The rotating top of an outrunner motor joins shaft, magnet ring and propeller on a racing quadcopter. Heights are from the motor's mounting face.

- Shaft: press seat 5.03 mm, with a 7 mm collar whose top is at 15 mm.
- Steel ring: bore 26 mm, outside 28 mm, top at 14.5 mm, to be bonded on.
- 14 magnets, 4.5 mm wide, lie in the ring between radius 11.25 and 13 mm. They need equal spacing, with their tops at 12.8 mm.
- The fixed winding reaches 14.3 mm, inside radius 11 mm, and needs cooling air.
- Propeller hub, 13.4 mm across, on top at 19.5 mm, clamped with 1 kN.
- 0.13 N m at 28,000 rpm, 38,200 rpm unloaded; light and well balanced.
- 6,000 a year.

Spin and clamping call for a light, strong metal: 7075-T6, turned so that spigot and shaft bore come from one chucking and run true together.

The bore is 5 mm, a 0.03 mm press on the shaft, in a boss 11 mm across that carries the propeller's clamping force straight down to the collar. The roof's underside is at 15 mm, 0.7 mm above the winding. A cone falls from boss to rim, so the metal is thickest near the boss.

A spigot, about 1 mm thick, centres the ring. It runs down to 11.3 mm and ends in 14 slots, 4.55 mm wide and 1.5 mm high. Each slot spaces one magnet, and its closed end stops the magnet at 12.8 mm, so bonding needs no jig.

Six 5.2 mm windows let air through and leave 3.8 mm of metal between them. Twelve grooves, 0.3 mm deep, on the top face give the clamped hub a grip.

CAD program (FreeCAD, mm):

```python
"""Bell. The spigot ends in a comb, each of whose slots sets and stops one magnet. The propeller's seat is serrated."""

import FreeCAD as App
import Part
from FreeCAD import Vector

STATOR_H = 7
STATOR_Z = 5.8
POLES = 14
GLUE = 0.04
MAGNET_W = 4.5
COMB_H, COMB_SLOT = 1.5, MAGNET_W + 0.05  # fingers of the bell that space the magnets
SERRATIONS, SERRATION_W, SERRATION_H, SERRATION_R = 12, 1, 0.3, 3.9  # on the propeller's seat
RING_D = 28
RING_BORE = 26
RING_TOP = 14.5
BELL_ROOM_D, BELL_ROOF, BELL_RIM, BELL_CONE, BOSS_D, BELL_TOP = 24, 15, 15.6, 17.8, 11, 19.5
BELL_WINDOWS = 6
BELL_WINDOW_D = 5.2
BELL_WINDOW_R = 9


def revolved(points):
    """The section (r, z) of a turned piece, in the plane XZ."""
    corners = [Vector(r, 0, z) for r, z in points]
    return Part.Face(Part.makePolygon(corners + corners[:1]))


def polar(shape, count):
    """Copies of a shape, evenly spaced around Z."""
    return [shape.rotated(Vector(0, 0, 0), Vector(0, 0, 1), k * 360 / count) for k in range(count)]


LEAD = 0.3  # lead-in of seats and spigots
BELL_FOOT, BELL_BORE = STATOR_Z + STATOR_H - COMB_H, 5
BELL_CROWN = [(BOSS_D / 2, BELL_TOP), (BOSS_D / 2, BELL_CONE + 0.7), (BOSS_D / 2 + 0.7, BELL_CONE), (RING_D / 2 - 0.7, BELL_RIM), (RING_D / 2, BELL_RIM - 0.7)]
BELL_SPIGOT = [((RING_BORE - GLUE) / 2, BELL_FOOT), ((RING_BORE - GLUE) / 2, RING_TOP), (RING_D / 2, RING_TOP)]

room, bore = BELL_ROOM_D / 2, BELL_BORE / 2
inside = [(room, BELL_FOOT), (room, BELL_ROOF), (bore + LEAD, BELL_ROOF), (bore, BELL_ROOF + LEAD), (bore, BELL_TOP)]
bell = revolved(BELL_CROWN + BELL_SPIGOT[::-1] + inside).revolve(Vector(0, 0, 0), Vector(0, 0, 1), 360)

window = Part.makeCylinder(BELL_WINDOW_D / 2, BELL_TOP, Vector(BELL_WINDOW_R, 0, 0))
for tool in polar(window, BELL_WINDOWS):
    bell = bell.cut(tool)

slot = Part.makeBox(4, COMB_SLOT, COMB_H, Vector(room - 2, -COMB_SLOT / 2, BELL_FOOT))
for tool in polar(slot, POLES):
    bell = bell.cut(tool)

# each serration has a round inner end and runs out through the side of the boss
z, half, outer = BELL_TOP - SERRATION_H, SERRATION_W / 2, BOSS_D - SERRATION_R
a, b = Vector(SERRATION_R, half, z), Vector(SERRATION_R, -half, z)
c, d = Vector(outer, -half, z), Vector(outer, half, z)
outline = Part.Wire([
    Part.Arc(a, Vector(SERRATION_R - half, 0, z), b).toShape(),
    Part.LineSegment(b, c).toShape(),
    Part.LineSegment(c, d).toShape(),
    Part.LineSegment(d, a).toShape(),
])
serration = Part.Face(outline).extrude(Vector(0, 0, SERRATION_H))
for tool in polar(serration, SERRATIONS):
    bell = bell.cut(tool)

result = bell.removeSplitter()
Part.show(result)
```
